Body of the tool-side half of an electrical coupling on a robot tool changer; 200 a year. Datum: mating face z = 0, centre of the contact plate x = y = 0.

- Contact plate 149 × 55 × 14, corners R5, flush at z = 0, over a 1 mm sponge gap; allow it 0.6 each way in x to grow and shrink. M4 screws at (±70, ±22.5), (-23.3, -22.5), (23.3, 22.5), 10 engaged. Dowels 4 × 24 at (±70, 0), (70, 13).
- Contact tails reach z = -19 at x = ±41.5: motor at -x, encoder at +x, wiring screened apart. Two M4 earth terminals on the motor side.
- Side cover 160 × 46 at y = -34.5; M4 at x = ±76, z = -4 and -42. Wires pass through.
- Changer seat at z = -11: M6 at (±37.5, 40.5), 6 mm dowels at (±28.5, 39). Flank at y = 32.5. Clear R80 about (0, 118).
- Cable pull 100 N at y = -102. Coolant, -25 to 60 °C. Light weight matters.

Weight and earthing point to aluminium, and 200 a year to milling from billet, with black anodising masked at threads, dowel holes and earth seats.

The plate rests on a narrow land at 14 mm depth, with a bed 1 mm deeper for the sponge. Below it are two 62 × 40 compartments with R9 corners, so a stout cutter reaches the 43.5 mm depth. They leave a 2.5 mm floor and a 4 mm screening wall. Each is shifted 3.5 mm sideways, which keeps 4 mm of metal beside the middle plate screw. A shelf 23 mm deep takes the earth screws. The motor-side window starts at x = -28, clear of that screw's thread.

The ledge is 11 mm thick, and 6.5 mm counterbores leave 4.5 mm under the M6 heads. Cable pull loads each screw with about 100 × 150 / 6.8 / 2 = 1.1 kN. The hollowed edge leaves only 1.0 mm beside the dowels, so their interference is just 0.01 mm.

The model, in FreeCAD:

```python
"""Tool housing."""

import math

import FreeCAD as App
import Part
from FreeCAD import Vector


def corners(length, width):
    return [(i * length / 2, j * width / 2) for i, j in ((1, 1), (-1, 1), (-1, -1), (1, -1))]


TOOL = {"thick": 46, "hand": 1}
POWER = {"end": -1}
SIGNAL = {"end": 1}
CIRCUITS = (POWER, SIGNAL)
M4 = {"d": 4, "core": 3.3, "thread": 7.3, "drilled": 8.4}
M4_DEEP = {**M4, "thread": 12.5, "drilled": 14.5}
LENGTH, SEAM_Y, MOUNT_Y = 160, -34.5, 32.5
LEDGE_LENGTH, LEDGE_Y, LEDGE_RADIUS, LEDGE_TIP, RELIEF = 89, 38, 80, 3, 6.4
RELIEFS = [(side * (LEDGE_LENGTH + RELIEF) / 2, MOUNT_Y) for side in (-1, 1)]
LEDGE_THICK, RELIEF_DEPTH = 11, 11.5
MOUNT_HOLES, MOUNT_HOLE, MOUNT_BORE, MOUNT_BORE_DEPTH = [(-37.5, 40.5), (37.5, 40.5)], 6.6, 10.5, 6.5  # for ISO 4762 M6
LEDGE_DOWELS = [(-28.5, 39), (28.5, 39)]
LEDGE_DOWEL = 6
LEDGE_PRESS = 0.01
FLOOR, DIVIDER = 2.5, 4
ROOM_LENGTH, ROOM_WIDTH, ROOM_Y, ROOM_CORNER = 62, 40, 3.5, 9  # wiring compartments
SHELF, SHELF_DEPTH, EARTH_X, EARTH_YS = 14, 23, 9.5, (-2, 14)  # the earth screws' shelf in the power compartment
WINDOW_STARTS, WINDOW_END, WINDOW_TOP, WINDOW_CORNER = (28, 6), 62, 18, 6.5  # power, signal
WINDOW_DEPTH = -SEAM_Y - ROOM_WIDTH / 2 + ROOM_Y + ROOM_CORNER
PLATE_LENGTH = 149
PLATE_WIDTH = 55
PLATE_CORNER = 5
PLATE_PLAY = 0.15
PLATE_GROWTH = 0.6
PLATE_THICK, PLATE_LAND = 14, 0.9  # it seats on a land round its gasket
SCREW_X = 70
SCREW_Y = 22.5
MID_SCREW_X = 23.3
PLATE_DOWELS = [(-SCREW_X, 0), (SCREW_X, 0), (SCREW_X, 13)]
PLATE_DOWEL = 4
DOWEL_PRESS = 0.02
DOWEL_HOLE_DEPTH = 25
SPONGE_GAP = 1
RECESS_DEPTH = PLATE_THICK + SPONGE_GAP
COVER_INSET = 4
COVER_WALL = 6
WINDOW_Y = (COVER_WALL - WINDOW_TOP) / 2


def plate_screws(half):
    return corners(2 * SCREW_X, 2 * SCREW_Y) + [(c["end"] * half["hand"] * MID_SCREW_X, c["end"] * SCREW_Y) for c in CIRCUITS]


def cover_screws(half):
    return corners(LENGTH - 2 * COVER_INSET, half["thick"] - 2 * COVER_INSET)


def rooms(half, shelf=0):
    return [(half["hand"] * c["end"] * (DIVIDER + ROOM_LENGTH + less) / 2, -c["end"] * ROOM_Y,
             ROOM_LENGTH - less, ROOM_WIDTH, ROOM_CORNER)
            for c, less in zip(CIRCUITS, (shelf, 0))]


def windows(half):
    return [(half["hand"] * c["end"] * (start + WINDOW_END) / 2, WINDOW_Y, WINDOW_END - start,
             half["thick"] - COVER_WALL - WINDOW_TOP, WINDOW_CORNER) for c, start in zip(CIRCUITS, WINDOW_STARTS)]


def plate_outline(grow=0):
    return 0, 0, PLATE_LENGTH + 2 * grow, PLATE_WIDTH + 2 * grow, PLATE_CORNER + grow


def earth_holes(half):
    return [(-half["hand"] * EARTH_X, y) for y in EARTH_YS]


RECESS = (0, 0, PLATE_LENGTH + 2 * PLATE_GROWTH, *plate_outline(PLATE_PLAY)[3:])
RECESS_BED = plate_outline(-PLATE_LAND)


def seam(half):
    return App.Placement(Vector(0, SEAM_Y, -half["thick"] / 2), App.Rotation(Vector(1, 0, 0), 90))


def cut_pockets(body, plane, pockets, depth):
    tools = []
    for x, y, length, width, corner in pockets:
        box = Part.makeBox(length, width, depth, Vector(x - length / 2, y - width / 2, -depth))
        upright = [e for e in box.Edges if e.BoundBox.ZLength > depth / 2]
        tools.append(box.makeFillet(corner, upright).transformed(plane.toMatrix()))
    return body.cut(tools)


def drill(body, plane, places, d, depth):
    return body.cut([Part.makeCylinder(d / 2, depth, Vector(x, y, -depth)).transformed(plane.toMatrix())
                     for x, y in places])


def tap(body, plane, places, thread):
    body = drill(body, plane, places, thread["core"], thread["drilled"])
    return drill(body, plane, places, thread["d"], thread["thread"])


def level(z):
    return App.Placement(Vector(0, 0, z), App.Rotation())


half = TOOL
top = level(0)

# ledge, hollowed to clear the changer's lock
side_x = LEDGE_LENGTH / 2
hollow_y = LEDGE_Y + LEDGE_RADIUS
tip_x = side_x - LEDGE_TIP  # centre of the tip's rounding
tip_y = hollow_y - math.sqrt((LEDGE_RADIUS + LEDGE_TIP) ** 2 - tip_x ** 2)
share = LEDGE_RADIUS / (LEDGE_RADIUS + LEDGE_TIP)
touch_x = tip_x * share  # where the rounding meets the hollow
touch_y = hollow_y - (hollow_y - tip_y) * share
sides = Part.makePolygon([Vector(-side_x, tip_y, 0), Vector(-side_x, 0, 0), Vector(side_x, 0, 0), Vector(side_x, tip_y, 0)])
right_tip = Part.Arc(Vector(side_x, tip_y, 0), Vector(tip_x, tip_y + LEDGE_TIP, 0), Vector(touch_x, touch_y, 0))
hollow = Part.Arc(Vector(touch_x, touch_y, 0), Vector(0, LEDGE_Y, 0), Vector(-touch_x, touch_y, 0))
left_tip = Part.Arc(Vector(-touch_x, touch_y, 0), Vector(-tip_x, tip_y + LEDGE_TIP, 0), Vector(-side_x, tip_y, 0))
outline = Part.Wire(sides.Edges + [right_tip.toShape(), hollow.toShape(), left_tip.toShape()])
ledge = Part.Face(outline).extrude(Vector(0, 0, -LEDGE_THICK))

housing = Part.makeBox(LENGTH, MOUNT_Y - SEAM_Y, half["thick"], Vector(-LENGTH / 2, SEAM_Y, -half["thick"]))
housing = housing.fuse(ledge).removeSplitter()
housing = drill(housing, top, RELIEFS, RELIEF, RELIEF_DEPTH)
housing = cut_pockets(housing, top, [RECESS], PLATE_THICK)
housing = cut_pockets(housing, top, [RECESS_BED], RECESS_DEPTH)
housing = cut_pockets(housing, top, rooms(half), SHELF_DEPTH)
housing = cut_pockets(housing, top, rooms(half, SHELF), half["thick"] - FLOOR).removeSplitter()
housing = tap(housing, level(-SHELF_DEPTH), earth_holes(half), M4_DEEP)
housing = cut_pockets(housing, seam(half), windows(half), WINDOW_DEPTH)
housing = tap(housing, level(-RECESS_DEPTH), plate_screws(half), M4_DEEP)
housing = tap(housing, seam(half), cover_screws(half), M4)
housing = drill(housing, top, PLATE_DOWELS, PLATE_DOWEL - DOWEL_PRESS, DOWEL_HOLE_DEPTH)
housing = drill(housing, top, LEDGE_DOWELS, LEDGE_DOWEL - LEDGE_PRESS, LEDGE_THICK)
housing = drill(housing, top, MOUNT_HOLES, MOUNT_HOLE, LEDGE_THICK)
housing = drill(housing, top, MOUNT_HOLES, MOUNT_BORE, MOUNT_BORE_DEPTH)

result = housing.removeSplitter()
Part.show(result)
```
